A 3 kVA single-phase transformer for a furnace's lower heaters needs the main part of its iron circuit, open at the top so that a finished coil can be lowered in; a separate yoke closes it afterwards. The coil has a bore of 70.2 x 126 mm with 3 mm corner radii, is 134.2 x 190 mm outside and 105 mm high, and its primary has 108 turns on 230 V, 50 Hz. Clamping angles lie along the front and back, with bolts in insulating sleeves of 10 mm diameter, 87.5 mm to either side of the coil's axis and 17.5 mm above the base; 20 are needed a year.

An E standing on its back lets the coil drop over the middle limb. That limb is 70 mm wide and 120 mm deep, so the flux density is 230 / (4.44 × 50 × 108 × 0.0084) = 1.14 T, with room before saturation. The depth is 6 mm less than the coil's bore, so the iron's square corners clear the bore's radii.

The flux splits in two beyond the middle limb, so the outer limbs and the back need only half its width, 35 mm. Each window is 35 mm wide and 105 mm high, which leaves 2.9 mm beside the coil. In height it leaves nothing, and a coil that comes out slightly tall would hold the yoke off the limbs and open an air gap. So I ask the coil's designer to make its insulation 104 mm high overall, which leaves 1 mm under the yoke. The insulation then stands 4.5 mm beyond the windings at either end instead of 5 mm, still enough for 230 V. A deeper window wouldn't do instead: the clamping angles are 35 mm high, level with its floor, and would hold the coil up there.

Solid steel would heat up with eddy currents. I stack 0.5 mm electrical steel sheets, laser-cut, since 20 cores a year would not repay a punching tool. The 10.5 mm bolt holes lie in the lower corners. The flux passes each hole on both sides, through 19.5 mm of iron toward the window and 12.25 mm toward the base. These 31.75 mm are less than an outer limb's 35 mm, but the flux density there rises only to 1.14 × 35 / 31.75 = 1.26 T, still short of saturation.

The part in build123d (millimetres):

```python
"""Bottom core."""

from build123d import *

BOTTOM_TX = (70, 120, -160)
BOLT_SLEEVE_HOLE = 10.5
Y = Vector(0, 1, 0)
Z = Vector(0, 0, 1)
LOW = (Align.CENTER, Align.CENTER, Align.MIN)
CUT = Mode.SUBTRACT


def block(xs, ys, zs, mode=Mode.ADD):
    """A box between these bounds."""
    sizes = [abs(b - a) for a, b in (xs, ys, zs)]
    add(Solid.make_box(*sizes, Plane((min(xs), min(ys), min(zs)))), mode=mode)


def drill(points, d, depth, way=-Z):
    add([Solid.make_cylinder(d / 2, depth, Plane(origin=Vector(p), z_dir=way)) for p in points], mode=CUT)


def core(tongue, stack, _):
    with BuildPart() as part:
        Box(3 * tongue, stack, 2 * tongue, align=LOW)
        for side in (-1, 1):
            block((side * tongue / 2, side * tongue), (-stack, stack), (tongue / 2, 2 * tongue), CUT)
            drill([(side * 1.25 * tongue, stack / 2, tongue / 4)], BOLT_SLEEVE_HOLE, stack, -Y)
    return part.part


result = core(*BOTTOM_TX)
```
